A lidar looks out through a slot round the front of our robot's base. Design the piece that roofs this slot and fills the front face between the slot and the cabinet. Heights are from the floor, lengths ahead of the robot's middle.

The side skins' inner faces are 392.6 mm apart, and their slot has its upper edge at 365 mm. The front face lies at 295, and the cabinet starts at 398 mm height; leave a 1 mm joint. The lidar, 85 mm across and centred at 228, ends at 362 mm height.

The slot's 1.2 mm rear wall is 88 mm wide at 180. From there its flanks run back at 45 degrees to the sides, and its top edge needs closing. Two cabinet beams pass overhead at 373 mm. The piece carries no load beyond knocks on the front. Yearly need: 300.

Roof and front band make one piece with a single bend, so the visible lower edge of the band is a smooth fold and not a joint. It is laser cut from 1.2 mm DC01.

The roof's underside sits at 365 mm, 3 mm over the lidar, and its top leaves nearly 7 mm under the beams. The band rises 32 mm from there to 397 mm, which leaves the joint to the cabinet. The fold also stiffens the front edge where knocks arrive.

At the back the outline follows the slot's rear wall, 6 mm further back. The roof therefore covers the wall's whole top edge and leaves a ledge behind it for the weld, out of sight. The width fills the space between the side skins, whose strips it ties together. Cut edges are brushed after welding, and the piece is powder coated with the shell.

The model, in build123d:

```python
"""Slot ceiling. z is measured from the roof's underside, 365 mm above the floor; y = 0 is the robot's middle, and the front faces -y."""

from math import atan2, cos, sin
from build123d import *

WIDTH = 395
LENGTH = 590
SIDE, END = WIDTH / 2, LENGTH / 2
SKIN = 1.2
INNER_SIDE = SIDE - SKIN
SLOT_HIGH = 365
SEAM_Z = 398
SEAM_GAP = 1
NOSE_Y, NOSE_HALF = -180, 44  # the wedge behind the lidar; its flanks run at 45 degrees
SLOT_END_Y = NOSE_Y + SIDE - NOSE_HALF
EDGE_BREAK, EDGE_RUN = 0.2, 15  # the outer panels' cut edges are brushed off before coating; drawn on runs over this length
BOTH = (1, -1)


def outline(points, radii=(), plane=Plane.XY):
    """A polygon with the given radius at each corner."""
    area = sum(a[0] * b[1] - a[1] * b[0] for a, b in zip(points, points[1:] + points[:1]))
    with BuildSketch(plane) as sketch:
        Polygon(*(points if area > 0 else points[::-1]), align=None)
        for point, radius in zip(points, radii):
            if radius:
                fillet(sketch.vertices().sort_by_distance(Vector(*point))[0], radius)
    return sketch.sketch


def beside(points, by):
    """The corners of a line that runs to the left of the given one, and how far it turns at each."""
    ways = [atan2(b[1] - a[1], b[0] - a[0]) for a, b in zip(points, points[1:])]
    corners, turns = [], []
    for (x, y), before, after in zip(points, ways[:1] + ways, ways + ways[-1:]):
        turn = atan2(sin(after - before), cos(after - before))
        reach, middle = by / cos(turn / 2), before + turn / 2
        corners.append((x - reach * sin(middle), y + reach * cos(middle)))
        turns.append(turn)
    return corners, turns


def folded(plane, points, thickness, radius=None):
    """The section of a bent sheet: one face runs through the points, and the metal lies to their left."""
    radius = radius or thickness
    other, turns = beside(points, thickness)
    near, far = ([0 if turn == 0 else radius + thickness * (s * turn > 0) for turn in turns] for s in BOTH)
    return outline(points + other[::-1], near + far[::-1], plane)


def break_edges(part, size):
    """Chamfers a panel's cut edges on both faces; with size 0 it stays as cut. Round holes stay sharp, for their clinch nuts and bushes."""
    if size:
        normals = {}
        for face in part.faces():
            for edge in face.edges():
                if edge.length > EDGE_RUN and not edge.is_closed:
                    normals.setdefault(edge, []).append(face.normal_at(edge @ 0.5))
        chamfer([edge for edge, both in normals.items() if abs(both[0].dot(both[-1])) < 0.5], size)


def wedge(behind):
    """The line of the slot's back wall from side to side, moved back by the given amount."""
    return [(INNER_SIDE, SLOT_END_Y - SKIN + behind), (NOSE_HALF, NOSE_Y + behind), (-NOSE_HALF, NOSE_Y + behind), (-INNER_SIDE, SLOT_END_Y - SKIN + behind)]


edge_break = EDGE_BREAK

with BuildPart() as part:
    extrude(folded(Plane.YZ, [(-END, SEAM_Z - SEAM_GAP - SLOT_HIGH), (-END, 0), (NOSE_Y, 0)], SKIN), INNER_SIDE, both=True)
    extrude(outline([(-INNER_SIDE, NOSE_Y), (INNER_SIDE, NOSE_Y)] + wedge(6)), SKIN)
    break_edges(part, edge_break)

result = part.part
```
